- Holds a plastic block with twelve solenoid valves on a thin steel deck.
- Datum: middle of the deck area under the block, x along the block.
- Valve block: foot 182 by 24 mm, 23 mm high. It has 3.4 mm through holes at x -84, 0 and 84, each at 8.5 mm to both sides; M3×30 screws come from above.
- Deck: 1.5 mm stainless sheet, reachable from below, with 4.5 mm holes 98 mm left and right for M4×8 screws.
- Room, from the datum: 107 mm to the left, where a bracket's foot lies, 120 mm to the right, and 14 mm to the rear, where a post stands.
- Load: the block and its valves weigh 0.5 kg; the block must be drawn down flat.
- Solvent may drip on it and must run off.
- Two per machine, 200 a year.

Thin sheet cannot hold M3 threads or keep a long plastic block flat, so a solid bar goes between. Its thickness follows from the screws. An M3×30 through a 23 mm block leaves 7 mm of thread, and an M4×8 through the deck leaves 6.5 mm. A bar 8 mm thick takes both without a tip standing out.

It is 25 mm wide, just more than the block, and 210 mm long. The ends stand 14 mm beyond the block and carry the two M4 threads, clear of the six M3 ones. All threads run right through, so they are quick to tap. The two M4 ones are open above, and over the tip of an M4×8 each keeps a cup 1.5 mm deep, which holds 0.02 ml of solvent. Use M4×10 screws there instead: they fill the cup, and their tips stand 0.5 mm out beside the block, where they touch nothing.

Aluminium flat bar needs only sawing to length, then drilling and tapping in a jig; there is no milled face.

CAD program (OpenSCAD, mm):

```openscad
// Valve cradle.

$fn = 96;

VALVE_PITCH = 14;
CRADLE_T = 8;
eps = 0.01;

valves = 12;

function block_length(valves) = (valves + 1) * VALVE_PITCH;

function block_holes(valves) =
    [for (k = [0 : min(valves, 6) : valves], y = [-8.5, 8.5]) [VALVE_PITCH * (k - valves / 2), y]];

function cradle_holes(valves) =
    [for (way = [-1, 1]) [way * (block_length(valves) / 2 + 7), 0]];

module drill(points, d, depth) {
    for (p = points)
        translate([p[0], p[1], -eps])
            cylinder(d = d, h = depth + 2 * eps);
}

difference() {
    translate([0, 0, CRADLE_T / 2])
        cube([block_length(valves) + 28, 25, CRADLE_T], center = true);
    drill(block_holes(valves), 3, CRADLE_T);
    drill(cradle_holes(valves), 4, CRADLE_T);
}
```
